A lamp and camera panel is screwed to the nose of a drone's hull, and the joint has to keep out rain to IP54. You design the seal between them. All sizes are in mm from the lamps' centre line.

The panel's flange is 131 wide and runs from 16 below the datum to 22 above. Its back has an opening of 100 × 24, centred on the datum, through which lamp and camera leads reach the hull. Four round feet, 5.6 in diameter, stand at (±61, 12) and (±61, −10). They touch the hull and hold the panel 1.3 off it.

The hull's flat is 133 wide and runs from 15 below the datum to 17 above. Above that lies the seam of a removable cover, which must stay free. Both faces are printed nylon, one of them painted. The panel comes off for repairs. Quantity: 50 a year.

Printed nylon faces are slightly rough and bend between screws, so the seal must be soft. Closed-cell silicone sponge follows them at low pressure and soaks up no water. I take 2 mm sheet: the feet stop it at 1.3 mm, a squeeze of 35%, however hard the screws are turned.

The outline is 131 × 32 mm and uses the flat's full height, ending at the cover's seam. The window matches the panel's 100 × 24 mm opening. That leaves 5 mm of seal above, 3 mm below and over 15 mm at the sides.

The feet pass through 5.8 mm holes, so the sponge isn't trapped under them. Each hole still has at least 1.6 mm of material to the edge.

It is cut flat by laser, which needs no die for fifty pieces. The sheet must not be neoprene, which gives off hydrogen chloride under the laser.

CAD program (CadQuery, mm):

```python
"""Panel gasket."""

import cadquery as cq

GASKET_T = 2
LAMP_X = 37
PANEL = (131, 38)
PANEL_FOOT = 5.6
PANEL_SCREW = [(61, 12), (61, -10)]
LAMP_BOARD = (34, 22)
LAMP_IN = 5
SIDES = (1, -1)
PANEL_SCREWS = [(s * x, y) for s in SIDES for x, y in PANEL_SCREW]
LAMP_ROOM = (2 * (LAMP_X + LAMP_BOARD[0] / 2 - LAMP_IN) + 2, LAMP_BOARD[1] + 2)

lamp_room = cq.Workplane("XY").rect(*LAMP_ROOM).extrude(GASKET_T).edges("|Z").fillet(2)
screw_feet = (
    cq.Workplane("XY")
    .pushPoints(PANEL_SCREWS)
    .circle(PANEL_FOOT / 2 + 0.1)
    .extrude(GASKET_T)
)

gasket = (
    cq.Workplane("XY")
    .center(0, 1)
    .rect(PANEL[0], 32)
    .extrude(GASKET_T)
    .edges("|Z")
    .fillet(3)
    .cut(lamp_room)
    .cut(screw_feet)
)

result = gasket
```
